Fingers pull this piece toward the palm, and two links carry the pull on to the jaws of a toy gripper. Datum: midway between the two link pins, x toward the jaws, y across.

- Link pins at (0, ±11.5), 9.76 mm over their corners, turn freely. Their heads stand 4.3 mm apart and hold the slider and a 2 to 2.05 mm link.
- It runs in a window 59 mm wide, from x = 7.5, where it stops, to x = -71. Travel is 19.2 mm toward -x, with 2 mm more for play and wear.
- Guide plates in front and behind, 2.25 to 2.3 mm apart, cover it outside y = ±23.75.
- Fingers 38 mm wide and 20 mm thick go through it. They pull with 20 N in use and 100 N at most, shared by the pins.
- The palm rests at x = -84.5; the fingers start at most 55 mm from it.
- Yearly need: 20,000.

The gap between the guide plates calls for a 2 mm sheet. I use laser-cut plywood with its face grain across the pull, along the two bars that bend.

A width of 58.5 mm leaves 0.5 mm of play. The length of 56.5 mm leaves 2.8 mm behind the slider after full travel. Its straight edges are 46.5 mm long. At a friction of 0.4 it would jam only if pulled more than 46.5 / (2 × 0.4) = 58 mm off centre, and the opening ends at 21 mm.

The finger opening is 42.5 x 33 mm. Its rear edge is hollowed to a 50 mm radius, which draws the fingers to the middle. The bar behind it is 8.5 mm deep there: 100 × 42.5 / 8 = 531 N·mm, or 22 MPa.

The pin holes are 10 mm. The 2.5 mm of wood in front of each is the weak place, with 50 / (2 × 2.5 × 2) = 5 MPa in shear, and needs a pull test.

The model, in build123d:

```python
"""Slider. The origin lies between its pin holes."""

from math import sqrt
from build123d import *

SHEET = 2
HOLE_D = 10
CORNER_R = 5
SLIDER_PIN_X = -18
SLIDER_PIN_Y = 11.5
WINDOW_W = 59
WINDOW_FRONT = -10.5
SLIDER_L = 56.5  # leaves 2.8 behind it with the jaws shut; play, tilt, flex and wear of the pins take 1.9
SLIDER_PLAY = 0.5  # across the window
SLIDER_W = WINDOW_W - SLIDER_PLAY
PIN_BAR = 2 * (WINDOW_FRONT - SLIDER_PIN_X)
OPENING_L = 33
OPENING_W = 42.5
OPENING_R = 50  # the curved edge that the fingers pull on
SIDES = (1, -1)  # upper, lower


def both_sides(x, y):
    return [(x, side * y) for side in SIDES]


front, back, half = -PIN_BAR / 2, -PIN_BAR / 2 - OPENING_L, OPENING_W / 2
bow_end = back + OPENING_R - sqrt(OPENING_R**2 - half**2)
with BuildPart() as slider:
    with BuildSketch():
        with Locations(((PIN_BAR - SLIDER_L) / 2, 0)):
            RectangleRounded(SLIDER_L, SLIDER_W, CORNER_R)
    extrude(amount=SHEET)
    with BuildSketch() as openings:
        with BuildLine():
            Polyline((bow_end, -half), (front, -half), (front, half), (bow_end, half))
            ThreePointArc((bow_end, half), (back, 0), (bow_end, -half))
        make_face()
        fillet(openings.vertices(), CORNER_R)
        with Locations(*both_sides(0, SLIDER_PIN_Y)):
            Circle(HOLE_D / 2)
    extrude(amount=SHEET, mode=Mode.SUBTRACT)

result = slider.part
```
